Both finger loops of an eyelash curler are bare steel wire, and we want a soft liner in each. The tool uses two and we build 500,000 tools, so the yearly need is 1,000,000.

The wire is 2.5 mm thick. From the side of the loop nearest the other handle, its centre line follows a 24.2 mm circle for 241°, then runs straight for 14 mm before it bends into the shank. The two loops have the same shape. The shank's other wire comes down straight to the circle's start, 6 to 7° out of the loop's plane, so the first 9 mm of the circle begin up to 0.6 mm off that plane.

A 16 mm finger must pass through the lined loop. It presses toward the other handle with up to 15 N, and pulls the other way when the tool is opened. The liner must stay put against skin oils, bathroom air and alcohol wipes, and have no hard ends that the finger can feel. It is not meant to be changed.

A million identical liners justify one injection mould, and since the loops match, one shape serves both. TPU of about 85 Shore A is soft on the finger and can be moulded in colour.

The liner is an open C with a straight piece at each end, following the wire for the last 8 mm of the shank, the full 241° and the 14 mm after it. Its section is a 4 mm round set 1 mm inward from the wire's centre line and cut off at that line. The inside then measures 24.2 − 2 × 3 = 18.2 mm, which passes the 16 mm finger with room to spare.

A half-round groove of 2.6 mm along the outside takes the wire and leaves 0.05 mm all round it for glue. The groove lies in one plane, so over its first 8 + 9 = 17 mm the soft liner must be bent up to 1.5 mm sideways onto the wire and held there until the glue sets. It has no lips that grip past the wire's middle, so two slides can form it without undercuts. Glue holds the liner instead, along a groove that runs more than half way round the loop.

The ends are rounded to 1.6 mm so that the finger does not catch them.

The circle starts level with the finger's middle, on the very side that takes the 15 N. A liner that began there would leave the upper half of the finger, 16 / 2 = 8 mm, pressing on bare wire, so it starts 8 mm further up the straight shank. The wire there is up to 1.5 mm out of the loop's plane, which the soft liner can follow as it is glued.

The part in FreeCAD (millimetres):

```python
"""Grip. An open liner of round section in the loop's plane, with a groove for the wire round its outside.

x runs away from the other handle and y up the shank; the wire's circle starts at x = 0, y = LEAD.
"""

import FreeCAD as App
import Part
from FreeCAD import Vector
from math import cos, radians, sin, tan

WIRE = 2.5
LOOP_W = 24.2
LOOP_LEAD_ANGLE = 45
LOOP_TOP_ANGLE = 29
GRIP_D, GRIP_OFFSET, GRIP_END_R, GRIP_TAIL = 4, 1, 1.6, 14
GRIP_SHANK = 8  # up the straight shank from the circle's start: half a 16 mm finger
GRIP_GROOVE = WIRE + 0.1  # half round, with room for the glue
LEAD = LOOP_W / 2 * tan(radians(LOOP_LEAD_ANGLE / 2))
GRIP_START = LEAD + GRIP_SHANK


def grip_line(tail=GRIP_TAIL):
    def on_ring(angle):
        a = radians(angle)
        return Vector(LOOP_W / 2 * (1 + cos(a)), LEAD + LOOP_W / 2 * sin(a), 0)

    sweep_angle = 270 - LOOP_TOP_ANGLE
    ring_start = Vector(0, LEAD, 0)
    ring_end = on_ring(180 + sweep_angle)
    a = radians(180 - LOOP_TOP_ANGLE)
    tail_end = ring_end + Vector(tail * cos(a), tail * sin(a), 0)
    return Part.Wire([
        Part.LineSegment(Vector(0, GRIP_START, 0), ring_start).toShape(),
        Part.Arc(ring_start, on_ring(180 + sweep_angle / 2), ring_end).toShape(),
        Part.LineSegment(ring_end, tail_end).toShape(),
    ])


line = grip_line()

section = Part.Wire([
    Part.makeCircle(GRIP_D / 2, Vector(GRIP_OFFSET, GRIP_START, 0), Vector(0, -1, 0))
])
grip = line.makePipeShell([section], True, False)
end_edges = [e for f in grip.Faces if isinstance(f.Surface, Part.Plane) for e in f.Edges]
grip = grip.makeFillet(GRIP_END_R, end_edges)

groove_bottom = Vector(0, GRIP_START, -GRIP_GROOVE / 2)
groove_top = Vector(0, GRIP_START, GRIP_GROOVE / 2)
half_round = Part.Arc(groove_bottom, Vector(GRIP_GROOVE / 2, GRIP_START, 0), groove_top).toShape()
outside = Part.makePolygon([
    groove_top,
    Vector(0, GRIP_START, GRIP_D),
    Vector(-GRIP_D, GRIP_START, GRIP_D),
    Vector(-GRIP_D, GRIP_START, -GRIP_D),
    Vector(0, GRIP_START, -GRIP_D),
    groove_bottom,
])
groove = line.makePipeShell([Part.Wire([half_round] + outside.Edges)], True, False)

result = grip.cut(groove)
Part.show(result)
```
